This housing carries a fibre transceiver's other parts and label, 200,000 a year. In mm, with x from the middle, y back from the nose and z up from its lowest point, it stops on the switch's cage at y 9.7 and fits inside a sheet shell 13.15 wide, z 2.2 to 10.35, y 8.8 (floor from 9.8) to 57.2, with hems at x ±5.65 down to z 9.85 and tabs bent in at y 8.8 on top and y 36 at the sides. The host switch's connector needs room 11.9 wide, up to z 7.7, from y 46.8 back. It takes two LC plugs (ports 4.69 square at x ±3.125, z 5.0, catch at y 2.75); two 3.0 optic necks on those axes, y 12.6 to 19.5; a board 11.4 wide, top at z 5.25; M1.6 screws at y 17.3 (optics' clamp) and 42 (board); heat pads at z 8.5 (y 21.4) and 7.3 (y 32); a 0.8 handle axle at y 1.7, z 1.5, for a handle that opens by 98° and whose 2.0 grip sleeve snaps shut at y 3.1, z 11.35; and a latch lever 6.15 wide, pulling 90 N on a 1.0 pin at y 6.0, z 0.95, whose 1.6 spring ends at y 14, z 9.15.

So many seats in one small part, at this volume, call for a hot-chamber zinc die casting, plated with nickel. The room for the board is 11.9 mm wide at its foot, which leaves side walls of about 0.6 mm.

A slide from the front forms both ports. They taper by 0.25° a side, so the 4.69 mm lies half way in. Windows in the roof let the die shape the catches without undercuts. The axle's seats are open downward, so the handle can be laid in.

Rails 3.4 mm wide and 1.2 mm high end at y 9.7 and meet the cage. The pin passes through an eye on each side of the lever, so each eye takes 45 N.

Only 4.9 mm lies between the board's top and the label's recess in the roof. A blind hole 4.2 mm deep with a 0.38 mm point would leave a skin of 0.3 mm, so the board screw's hole is drilled right through.

CAD program (FreeCAD, mm):

```python
"""Body."""

import FreeCAD as App
import Part
from FreeCAD import Vector
from math import cos, radians, sin, tan

LENGTH, WIDTH, HEIGHT = 57.2, 13.55, 8.55
UNDER = 2.0                                                 # underside of what enters the cage
TOP = UNDER + HEIGHT
STOP_Y, HOOK_Y, OPEN_Y = LENGTH - 47.5, LENGTH - 45, LENGTH - 10.4   # cage stop, locking face, connector room
HOOK_L = 2.65
HOOK_W = 2.6
OPEN_W, OPEN_Z = 11.9, UNDER + 5.7                          # room for the host's connector
CARD_T = 1.0
CARD_Z = UNDER + 2.25                                       # the card's lower face, SFF-8432: its middle meets the host connector's slot
CARD_TOP = CARD_Z + CARD_T
PORT_X, PORT, FLOOR_Z = 6.25 / 2, 4.69, 2.65
AXIS_Z = FLOOR_Z + PORT / 2
CATCH_Y = 2.75
LEDGE_Z, LATCH_SLOT, LATCH_Z = 8.0, 3.55, 8.6
LIP_Y, LIP_Z, LIP_SLOT, LIP_RAMP = 1.4, 9.6, 2.7, 20
WINDOW_END, SCOOP_R, EDGE_R = 8.3, 1.2, 0.15
KEYWAY_W, KEYWAY_H, KEYWAY_L = 5.85, 1.05, 2.5
VENT_W, VENT_L, VENT_Z = 3.3, 1.2, 2.8                      # slot in the floor over the lever's pivot
SHEET, BEND_R, COVER_Y, SEAM, RELIEF = 0.2, 0.2, 8.8, 0.4, 0.5
HEM_END = LENGTH - 1
TAB_W = 1.45
TAB_PITCH = 2.15
TABS = [SEAM / 2 + TAB_W / 2 + k * TAB_PITCH for k in range(3)]
LOCK_Y = 36
LOCK_Z = 7.6
LOCK_L = 2.0
LOCK_W = 1.6
TAIL_SLOT_W, TAIL_SLOT_END = HOOK_W + 0.3, HOOK_Y + HOOK_L + 0.45    # way for the lever's tail
PLAY = 0.05
BODY_W, BODY_TOP, RIM_Z = WIDTH - 2 * SHEET, TOP - SHEET, UNDER + SHEET + PLAY   # the cover springs onto its sides
CORE_DRAFT = 2
SIDE_DRAFT = 0.5
PORT_DRAFT = 0.25
CEILING, ROOT_R, SKIRT_END = 9.1, 0.35, HEM_END - 0.5
GROOVE_X, GROOVE_W, GROOVE_Z, GROOVE_Y, NOTCH_Y, ROOF_END = 4.8, 1.0, 9.75, 19.5, 55, 56.9
TAB_SEAT_Y, TAB_SEAT_DEPTH = 6, 0.3
LABEL_Y = 16.5
LABEL_R = 1
LABEL_Z = BODY_TOP - 0.2
POST_X, POST_W, RAIL_Z = 3.15, 1.6, 0.8
DETENT_R, DETENT_X, DETENT_ANGLE = 0.6, 5.55, 36            # ridge on the lips that the sleeve snaps over
LUG_W = 0.6                                                 # lugs behind the bail's arms that stop it open
SHELF_X, KEY_Y, KEY_D, GUIDES_Y = 5.3, 39, 1.2, (27.5, 45)  # board ledges, keys and side guides
SCREW_Y = 42
SCREW_D = 1.6
BOSS_D = 3.4
WEB = 1
THREAD_L = 3.6
DRILL_D = 1.25
DRILL_L = 4.2
WIRE = 0.8
BAR_Y = 3.1
SLEEVE_D = 2.0
BAR_Z = BODY_TOP + SLEEVE_D / 2
AXLE_Y, AXLE_Z, AXLE_SEAT, SWING = 1.7, 1.5, 1.05, 98
PIVOT_Y = 6.0
PIVOT_Z = 0.95
PIN_D = 1.0
TAIL_W = 1.5
RIB_Z = 5.5
LIFT = 12
WAY_Y = 7.6                                                 # way for knee and rib, whose roof ends the lever's lift
WAY_Z = PIVOT_Z + (HOOK_Y - PIVOT_Y) * sin(radians(LIFT)) + (RIB_Z - PIVOT_Z) * cos(radians(LIFT))
SPRING_Y = 14
SPRING_L = 6.5
POCKET_D = 2.1
NECK_Y = 12.6
NECK_D = 3.0
CAN_Y = 19.5
HEADER_D = 4.7
OPTICS_END = 23.3
SADDLE_END = CAN_Y - 0.5                                    # the cans are on circuit ground and keep clear of the housing
CLAMP_Y = 17.3
TAPPED = [(SCREW_Y, CARD_TOP, BODY_TOP - CARD_TOP), (CLAMP_Y, AXIS_Z, DRILL_L)]   # y, z and drilled depth: the board's hole runs out under the label
BOARD_W = 11.4
FLEX_END = 26
CHIP_Y = 32
CHIP_H = 0.9
PAD_L = 3.5
PAD_T = 1.5
PAD_SQUEEZE = 0.35
PADS = [(CHIP_Y, CARD_TOP + CHIP_H - PAD_SQUEEZE), ((CAN_Y + OPTICS_END) / 2, AXIS_Z + HEADER_D / 2 - PAD_SQUEEZE)]   # y and z: on the chips, on the cans


def about(middle, size):
    return middle - size / 2, middle + size / 2


def block(x, y, z, taper=0):
    """A block between two values on each axis; with taper it narrows from the first z toward the second."""
    if not taper:
        return Part.makeBox(x[1] - x[0], y[1] - y[0], z[1] - z[0], Vector(x[0], y[0], z[0]))
    inset = abs(z[1] - z[0]) * tan(radians(taper))
    front, side = [
        [(low, z[0]), (high, z[0]), (high - inset, z[1]), (low + inset, z[1])]
        for low, high in (x, y)
    ]
    spare = 2 * abs(inset)
    solid = along((y[0] - spare, y[1] + spare), front)
    return solid.common(across((x[0] - spare, x[1] + spare), side))


def outline(points, rounds=None):
    """A polygon's face; rounds gives the radius at some of its corners, by their number."""
    corners = [[point] for point in points]
    for corner, radius in (rounds or {}).items():
        point = points[corner]
        back = (points[corner - 1] - point).normalize()
        ahead = (points[(corner + 1) % len(points)] - point).normalize()
        angle = back.getAngle(ahead) / 2
        middle = (back + ahead).normalize()
        corners[corner] = [
            point + back * (radius / tan(angle)),
            point + middle * (radius / sin(angle) - radius),
            point + ahead * (radius / tan(angle)),
        ]
    edges = []
    for k, corner in enumerate(corners):
        edges.append(Part.LineSegment(corners[k - 1][-1], corner[0]).toShape())
        if len(corner) == 3:
            edges.append(Part.Arc(*corner).toShape())
    return Part.Face(Part.Wire(edges))


def across(x, points, rounds=None):
    """A side profile of (y, z) points, extruded between two values of x."""
    return outline([Vector(x[0], y, z) for y, z in points], rounds).extrude(Vector(x[1] - x[0], 0, 0))


def along(y, points, rounds=None):
    """A front profile of (x, z) points, extruded between two values of y."""
    return outline([Vector(x, y[0], z) for x, z in points], rounds).extrude(Vector(0, y[1] - y[0], 0))


def rod(x, y, z, d):
    """A cylinder between two values of x."""
    return Part.makeCylinder(d / 2, x[1] - x[0], Vector(x[0], y, z), Vector(1, 0, 0))


def cradle(y, z, d):
    """A round seat for the right-hand optic between two values of y."""
    return Part.makeCylinder(d / 2, y[1] - y[0], Vector(PORT_X, y[0], z), Vector(0, 1, 0))


def port_slide(x, z):
    """A block from the front to the optic's neck that narrows by the port's draft."""
    inset = NECK_Y * tan(radians(PORT_DRAFT))
    return Part.makeWedge(
        x[0], 0, z[0], z[0] + inset, x[0] + inset,
        x[1], NECK_Y, z[1], z[1] - inset, x[1] - inset,
    )


def port_core():
    """The right-hand port as the die's slide forms it."""
    mouth = PORT + NECK_Y * tan(radians(PORT_DRAFT))        # the standard's size lies half way in
    catch_z = LIP_Z - (CATCH_Y - LIP_Y) * tan(radians(LIP_RAMP))
    core = port_slide(about(PORT_X, mouth), about(AXIS_Z, mouth))
    core = core.fuse(port_slide(about(PORT_X, LATCH_SLOT), (AXIS_Z, LATCH_Z)))
    core = core.fuse(block(about(PORT_X, KEYWAY_W), (0, KEYWAY_L), (FLOOR_Z, FLOOR_Z + KEYWAY_H)))
    # way for the plug's latch ears, under lips that ramp down to the catch
    ears = [(0, LEDGE_Z), (CATCH_Y, LEDGE_Z), (CATCH_Y, catch_z), (LIP_Y, LIP_Z), (0, LIP_Z)]
    core = core.fuse(across(about(PORT_X, PORT), ears))
    core = core.fuse(block(about(PORT_X, LIP_SLOT), (0, CATCH_Y), (LEDGE_Z, BODY_TOP + DETENT_R)))
    return core.removeSplitter()


def room_core():
    """The room for optics and board as the die's core forms it."""
    core = block(about(0, OPEN_W), (SADDLE_END - 2 * PLAY, LENGTH + 1), (RIM_Z, CEILING), CORE_DRAFT)
    # board ledges, heat pedestals, and the screw boss with a web that screens the driver from the open rear
    for x in about(0, OPEN_W):
        core = core.cut(block(about(x, OPEN_W - 2 * SHELF_X), (FLEX_END + 0.4, OPEN_Y - RELIEF), (CARD_TOP, TOP), -CORE_DRAFT))
    core = core.cut(block(about(0, OPEN_W), about(CHIP_Y, PAD_L + 0.4), (PADS[0][1] + PAD_T, TOP), -CORE_DRAFT))
    core = core.cut(block(about(0, OPEN_W), (NECK_Y, OPTICS_END), (PADS[1][1] + PAD_T, TOP), -CORE_DRAFT))
    core = core.cut(block(about(0, OPEN_W), about(SCREW_Y, WEB), (CARD_TOP + 0.3, TOP), -CORE_DRAFT))
    boss = Part.makeCone(
        BOSS_D / 2,
        BOSS_D / 2 + (TOP - CARD_TOP) * tan(radians(CORE_DRAFT)),
        TOP - CARD_TOP,
        Vector(0, SCREW_Y, CARD_TOP),
    )
    core = core.cut(boss).removeSplitter()
    roots = [edge for edge in core.Edges if all(abs(vertex.Z - CEILING) < 1e-4 for vertex in edge.Vertexes)]
    core = core.makeFillet(ROOT_R, roots)
    # room for the host's connector, with the standard's width half way up, between walls that guard the card edge
    width = OPEN_W + (OPEN_Z - RIM_Z) * tan(radians(SIDE_DRAFT))
    return core.fuse(block(about(0, width), (OPEN_Y - PLAY, LENGTH + 1), (RIM_Z, OPEN_Z), SIDE_DRAFT))


drilled = True

half, rise, posts, rail_y = BODY_W / 2, BODY_TOP - RIM_Z, (POST_X, POST_X + POST_W), (AXLE_Y + AXLE_SEAT / 2, STOP_Y)
groove, reach = (GROOVE_X, GROOVE_X + GROOVE_W), SLEEVE_D / 2 + DETENT_R

# right half: shell, nose floor, front post, the rail whose end meets the cage, and the lug that stops the bail
section = [(0, RIM_Z), (half - EDGE_R, RIM_Z), (half, RIM_Z + EDGE_R), (half - rise * tan(radians(SIDE_DRAFT)), BODY_TOP), (0, BODY_TOP)]
body = along((0, LENGTH), section, {3: BEND_R})
body = body.cut(across((0, half), [(LENGTH, RIM_Z), (LENGTH, BODY_TOP), (LENGTH - rise * tan(radians(CORE_DRAFT)), BODY_TOP)]))
body = body.fuse(block((0, half), (0, STOP_Y), (UNDER, RIM_Z + EDGE_R)))
post = [(posts[0], RAIL_Z), (posts[1], RAIL_Z), (posts[1], UNDER), (posts[0], UNDER)]
body = body.fuse(along((0, rail_y[0]), post, {0: EDGE_R, 1: EDGE_R}))
body = body.fuse(block((POST_X, half), rail_y, (RAIL_Z, UNDER)))
lean = radians(SWING - 90)
stop = [(AXLE_Y + WIRE / 2 / cos(lean) + (AXLE_Z - z) * tan(lean), z) for z in (0, RAIL_Z)]
body = body.fuse(across((half - LUG_W, half), [*stop, (PIVOT_Y, RAIL_Z), (PIVOT_Y, 0)]))

# seat of the bail's axle, which the lever closes from below, and eye for the lever's pin
body = body.cut(block(posts, about(AXLE_Y, AXLE_SEAT), (0, AXLE_Z)))
body = body.cut(rod(posts, AXLE_Y, AXLE_Z, AXLE_SEAT))
body = body.fuse(rod((POST_X, half), PIVOT_Y, PIVOT_Z, 2 * PIVOT_Z))

# LC port, with the scoop in front of its lips, the detent on them and the window behind its catch
scoop = [(-1, UNDER), (0, UNDER), (0, LEDGE_Z), (LIP_Y, LEDGE_Z), (LIP_Y, BODY_TOP), (CATCH_Y, BODY_TOP), (-1, TOP)]
body = body.cut(across((0, half), scoop, {2: EDGE_R, 3: SCOOP_R, 4: EDGE_R}))
body = body.fuse(
    rod((0, DETENT_X), BAR_Y - reach * sin(radians(DETENT_ANGLE)), BAR_Z - reach * cos(radians(DETENT_ANGLE)), 2 * DETENT_R)
)
body = body.cut(port_core())
body = body.cut(block(about(PORT_X, PORT), (CATCH_Y, WINDOW_END), (LEDGE_Z, BODY_TOP)))
body = body.cut(block(about(0, VENT_W), about(PIVOT_Y, VENT_L), (UNDER, VENT_Z)))

# optics bay: the ports' floor ends at the stop, so that the barrels can be hooked in over it
body = body.cut(block((0, PORT_X + PORT / 2), (STOP_Y, CAN_Y), (0, AXIS_Z)))

# way for the lever, saddle and spring pocket
body = body.cut(block((0, TAIL_SLOT_W / 2), (WAY_Y, STOP_Y), (0, AXIS_Z)))
body = body.cut(block((0, POCKET_D / 2), (WAY_Y, TAIL_SLOT_END), (AXIS_Z, WAY_Z)))
body = body.cut(across((0, TAIL_W / 2 + EDGE_R), [(PIVOT_Y, UNDER), (WAY_Y, UNDER), (WAY_Y, WAY_Z), (PIVOT_Y, VENT_Z)]))
body = body.cut(cradle((NECK_Y, CAN_Y), AXIS_Z - PLAY / 2, NECK_D + PLAY))
pocket_h = FLOOR_Z + SPRING_L - WAY_Z
body = body.cut(
    Part.makeCone(
        POCKET_D / 2 - PLAY,
        POCKET_D / 2 - PLAY - pocket_h * tan(radians(CORE_DRAFT)),
        pocket_h,
        Vector(0, SPRING_Y, WAY_Z),
    )
)

# room for the board, its key and side guides; the wall's end makes way for the cover's lead-in
body = body.cut(room_core())
body = body.fuse(Part.makeCylinder(KEY_D / 2 - 2 * PLAY, CARD_T, Vector(BOARD_W / 2, KEY_Y, CARD_TOP - 0.4 - CARD_T / 2)))
guide = [(OPEN_W / 2, CARD_Z - RELIEF), (OPEN_W / 2, CARD_TOP), (BOARD_W / 2 + PLAY, CARD_TOP), (BOARD_W / 2 + PLAY, CARD_TOP - RELIEF)]
for y in GUIDES_Y:
    body = body.fuse(along(about(y, WEB), guide))
body = body.cut(across((0, half), [(SKIRT_END, RIM_Z), (LENGTH, RIM_Z), (LENGTH, CEILING), (HEM_END, CEILING)]))

# top: label recess, groove for the cover's hem, rear notch, seats for the cover's front tabs
body = body.cut(block((0, GROOVE_X), (LABEL_Y - 0.2, LENGTH), (LABEL_Z, BODY_TOP)))
section = [(groove[0], GROOVE_Z), (groove[1], GROOVE_Z), (groove[1], BODY_TOP - EDGE_R), (groove[1] + EDGE_R, BODY_TOP), (groove[0], BODY_TOP)]
body = body.cut(along((GROOVE_Y, GROOVE_Y + LENGTH), section))
notch = [(groove[0], NOTCH_Y), (groove[1], NOTCH_Y), (groove[1], LENGTH), (0, LENGTH), (0, ROOF_END), (groove[0], ROOF_END)]
body = body.cut(
    outline([Vector(x, y, CEILING) for x, y in notch], {0: ROOT_R, 1: ROOT_R, 5: LABEL_R}).extrude(Vector(0, 0, BODY_TOP - CEILING))
)
for x in (0, *TABS):
    body = body.cut(block(about(x, TAB_W + 2 * PLAY), (TAB_SEAT_Y, COVER_Y), (BODY_TOP - TAB_SEAT_DEPTH, BODY_TOP)))

# pocket for the cover's side tab
body = body.cut(
    block((groove[1] - PLAY, WIDTH), (LOCK_Y - RELIEF, LOCK_Y + LOCK_L + 2 * PLAY), (BODY_TOP, LOCK_Z - LOCK_W / 2 - RELIEF), CORE_DRAFT)
)
body = body.fuse(body.mirror(Vector(0, 0, 0), Vector(1, 0, 0)))

# pin hole, and tapped holes for board and retainer
if drilled:
    body = body.cut(rod(about(0, BODY_W), PIVOT_Y, PIVOT_Z, PIN_D))
    for y, z, depth in TAPPED:
        thread = Part.makeCylinder(SCREW_D / 2, THREAD_L, Vector(0, y, z))
        drill = Part.makeCylinder(DRILL_D / 2, depth, Vector(0, y, z))
        tip = Part.makeCone(DRILL_D / 2, 0, 0.3 * DRILL_D, Vector(0, y, z + depth))
        body = body.cut(thread.multiFuse([drill, tip]))

result = body.removeSplitter()
Part.show(result)
```
